- Seals a motor's power lead where it enters a metal outlet, and keeps it from being pulled out or pushed in.
- Datum: the outlet's front face and the gasket it stands on.
- Lead: round polyurethane jacket, 6 across, straight out, axis 4.2 above the gasket.
- Outlet: front wall 1.5 thick, with an arched opening of radius 4.05 about the lead, open down to the gasket. Two columns, 7.6 across, stand behind it, 6.5 back and 8 to each side. The room is 19 wide, its roof 9.7 above the gasket in the middle and about 6.5 at the sides.
- Load: someone lifts the 3 kg motor by this lead, 30 N.
- Washing down and oil, 90 °C.
- 30,000 motors a year, one in each.

Water must not creep along the jacket, so I mould the grommet straight onto it, in hard polyurethane that bonds to a polyurethane jacket. The mould parts through the lead's axis, with 1° of draft each way, but only 0.6° on the nose's flanks below that axis.

The nose fills the arch. Its radius is 4.3 against 4.05, so the wall squeezes it by 0.25, and it stands 1 mm proud outside. Below the lead's axis the nose narrows by its 0.6° and the opening widens by 1° of its own, so 0.13 of squeeze is left on each side at the gasket.

Behind the wall is a head 12.4 wide and 4.5 long. The arch is only about 8.1 wide, so a pull brings the head's shoulders against the wall. Hollows in its rear corners fit round the two columns with 0.2 of play, and these take a push. No clamp or knot is needed.

The whole piece is 7.2 long, which gives π × 6 × 7.2 = 136 mm² on the jacket. With 30 N that is 0.22 MPa in the bond.

CAD program (FreeCAD, mm):

```python
"""Power grommet."""

from math import radians, tan

import FreeCAD as App
import Part
from FreeCAD import Vector

frame = 80
draft = 1
hood_wide, hood_top_wide = 22, 12
hood_wall = 1.5
hood_column = 7.6
hood_eaves, hood_top = 88, 92
hood_screw_y = 8
gasket_fitted = 0.8
power_hood = dict(deck=frame, screws=(6.5, 24), head_wide=12.4)
lead_d = 6
lead_high = 4.2
grommet_radius = 4.3
grommet_proud = 1
grommet_head, grommet_play = 4.5, 0.2
grommet_back = -hood_wall - grommet_play - grommet_head


def slope(high, degrees):
    return high * tan(radians(degrees))


def polygon(points):
    return Part.Face(Part.makePolygon(points + points[:1]))


def hips(base, inset):
    """An outlet's section across the motor."""
    eaves, top, half = hood_eaves - base - inset / 2, hood_top - base - inset, hood_wide / 2 - inset
    half_top = hood_top_wide / 2 - inset / 2
    gable = [(-half, 0), (half, 0), (half, eaves), (half_top, top), (-half_top, top), (-half, eaves)]
    return polygon([Vector(0, y, z) for y, z in gable])


def arch(radius, x, lean=0):
    """The section of a grommet's nose."""
    foot = radius + slope(lead_high, lean)
    left, right = Vector(x, -radius, lead_high), Vector(x, radius, lead_high)
    sides = Part.makePolygon([left, Vector(x, -foot, 0), Vector(x, foot, 0), right])
    crown = Part.Arc(right, Vector(x, 0, lead_high + radius), left).toShape()
    return Part.Face(Part.Wire(sides.Edges + [crown]))


def parted(back, front, wide):
    """A block with draft both ways from the mould's parting, which runs through the lead's axis."""
    def section(low, high):
        foot, top = slope(lead_high, draft), slope(2 * lead_high, draft)
        return [
            (low + foot, 0), (high - foot, 0), (high, lead_high),
            (high - top, 3 * lead_high), (low + top, 3 * lead_high), (low, lead_high),
        ]

    along = polygon([Vector(x, -wide, z) for x, z in section(back, front)])
    across = polygon([Vector(back - 1, y, z) for y, z in section(-wide / 2, wide / 2)])
    return along.extrude(Vector(0, 2 * wide, 0)).common(across.extrude(Vector(front - back + 2, 0, 0)))


def grommet_form(deck, screws, head_wide):
    """Its nose seals the arch of the outlet; its head fills the bay behind it, so that the front wall takes a pull on the lead and the screw columns a push."""
    head = parted(grommet_back, grommet_back + grommet_head, head_wide)
    radius = hood_column / 2 + grommet_play
    for y in (hood_screw_y, -hood_screw_y):
        lower = Part.makeCone(radius + slope(lead_high, draft), radius, lead_high, Vector(-screws[0], y, 0))
        upper = Part.makeCone(radius, radius + slope(2 * lead_high, draft), 2 * lead_high, Vector(-screws[0], y, lead_high))
        head = head.cut(lower).cut(upper)
    bay = hips(deck + gasket_fitted, hood_wall + grommet_play).extrude(Vector(2 * grommet_back, 0, 0))
    head = head.common(bay)

    nose = arch(grommet_radius, -hood_wall / 2 - 8, -0.6 * draft).extrude(Vector(16, 0, 0))
    nose = nose.common(parted(-2 * hood_wall, grommet_proud, 2 * hood_wide))
    return head.fuse(nose).removeSplitter()


def make_grommet(**hood):
    """Hard polyurethane, moulded onto its lead's jacket."""
    lead = Part.makeCylinder(lead_d / 2, 24, Vector(-hood_wall / 2 - 12, 0, lead_high), Vector(1, 0, 0))
    return grommet_form(**hood).cut(lead).removeSplitter()


result = make_grommet(**power_hood)
Part.show(result)
```
